This piece closes the wrist end of a gripper's housing and carries its docking socket. Datum: the wrist-side face is z = 0, and x = y = 0 is the hand's axis.

- The sleeve above is 52.5 x 66, centred at x = -6.75, with an opening of 47.5 x 58, R10. M2.5 cap screws come from the wrist side at x -29 and 15.5, y ±29.
- A back plate bolts to z = 0: M2.5 screws at (-23, ±21.6) end in this piece, and those at (7, ±21.6) pass through to the socket. Pins of 2.5 mm stand 3 mm in at (15, -21.6) and (-8, 21.6). A sliding latch lies in the back plate and needs a cover.
- The socket rests on the inside, z = 6, with 10.5 mm bosses, 5.9 long, at (9, ±12.7).
- A motor, 20 across with flats, passes at (-2.5, 0), its tags toward -x. A connector, 12.5 x 30.8, R1, passes at (-23.6, 0) and floats 0.4.

Light, alcohol-proof, 100 a year.

The piece is a flat cover with many openings, so I mill it from acetal plate: outside and holes from the wrist side, then the spigot.

The rim is 4.8 mm thick. A spigot 1.2 mm high, 0.1 mm smaller than the sleeve's opening all round, centres it and brings the inside to z = 6 for the socket. The wrist-side face stays flat, so it also covers the latch.

The long screws' heads sink into 5 mm counterbores, 3 deep, which leaves 1.8 mm of acetal under them.

The two screws that end here go into brass inserts, because the back plate comes off for repairs. Those for the socket pass through 2.7 mm holes. The pins slip into reamed 2.52 mm holes.

The motor gets a 22.4 mm hole, centred 1 mm toward its tags. The connector's window is 14.6 x 33 mm, which leaves 0.65 mm at the side when the connector has floated fully to it, and 0.45 mm at a corner when it has floated fully toward that. The socket's bosses get 10.6 mm holes.

The model, in CadQuery:

```python
"""Floor. Closes the body on a spigot, covers the latch and carries the prong socket."""

import cadquery as cq

CLOSE_HOLE, CLEAR_HOLE = 2.7, 2.9
INSERT_HOLE = 3.5
PIN_D = 2.5
PIN_SLIP = 2.52
PIN_HOLE_DEPTH = 3.2
LEAD_IN, REAM_RUNOUT, PLAY = 0.3, 0.6, 0.1
BODY_X0 = -33
BODY_X1 = 19.5
HOUSING_W = 66
BODY_R = 4
FLOOR_T = 4.8
BODY_X, BODY_L = (BODY_X0 + BODY_X1) / 2, BODY_X1 - BODY_X0
END_WALL, SIDE_WALL, CAVITY_R, SPIGOT_H = 4, 2.5, 10, 1.2
FLOOR_H = FLOOR_T + SPIGOT_H
BODY_SCREWS = [(x, sy * (HOUSING_W / 2 - BODY_R)) for x in (BODY_X0 + BODY_R, BODY_X1 - BODY_R) for sy in (-1, 1)]
BODY_BORE_D, BODY_BORE_DEPTH = 5, 3
BACK_ROW = 21.6  # the back plate's screws and pins stand this far from y = 0
BACK_SCREWS, SOCKET_SCREWS = ([(x, sy * BACK_ROW) for sy in (-1, 1)] for x in (-23, 7))
BACK_PINS = [(15, -BACK_ROW), (-8, BACK_ROW)]
BOSS_X = -3.5
BOSS_BORE = 22.4
PRONG_X = 9
PRONG_Y = 12.7
PRONGS = [(PRONG_X, sy * PRONG_Y) for sy in (-1, 1)]
SOCKET_BOSS_D = 10.5
DSUB_X = -23.6
FLOOR_WINDOW = (14.6, 33, 2.6)


def below(points):
    """Places for holes that go up from the underside, where the workplane's y is reversed."""
    return [(x, -y) for x, y in points]


def seat_hole(places, d, depth=None):
    """A hole with a lead-in chamfer."""
    return places.cskHole(d, d + 2 * LEAD_IN, 90, depth)


def rounded_block(x, length, width, r, height):
    """A block on z = 0 with rounded upright edges."""
    block = cq.Workplane("XY").box(length, width, height, centered=(True, True, False))
    return block.edges("|Z").fillet(r).translate((x, 0, 0))


def cavity_block(inset, height):
    """The room in the body; the corners stay full for the screws."""
    return rounded_block(
        BODY_X, BODY_L - 2 * (SIDE_WALL + inset), HOUSING_W - 2 * (END_WALL + inset), CAVITY_R - inset, height
    )


floor = (
    rounded_block(BODY_X, BODY_L, HOUSING_W, BODY_R, FLOOR_T)
    .union(cavity_block(PLAY, FLOOR_H))
    .faces(">Z")
    .edges()
    .chamfer(LEAD_IN)
    .cut(cq.Workplane("XY").center(BOSS_X, 0).circle(BOSS_BORE / 2).extrude(FLOOR_H))
    .cut(rounded_block(DSUB_X, *FLOOR_WINDOW, FLOOR_H))
)

top = floor.faces(">Z").workplane(origin=(0, 0, 0))
floor = seat_hole(top.pushPoints(PRONGS), SOCKET_BOSS_D + PLAY)
floor = floor.pushPoints(SOCKET_SCREWS).hole(CLOSE_HOLE)

underside = floor.faces("<Z").workplane(origin=(0, 0, 0))
floor = seat_hole(underside.pushPoints(below(BACK_SCREWS)), INSERT_HOLE)
# blind, reamed holes that the pins slip into
floor = seat_hole(floor.pushPoints(below(BACK_PINS)), PIN_SLIP, PIN_HOLE_DEPTH)
floor = floor.pushPoints(below(BACK_PINS)).hole(PIN_D - 0.1, PIN_HOLE_DEPTH + REAM_RUNOUT)
floor = floor.pushPoints(below(BODY_SCREWS)).cboreHole(CLEAR_HOLE, BODY_BORE_D, BODY_BORE_DEPTH)

result = floor
```
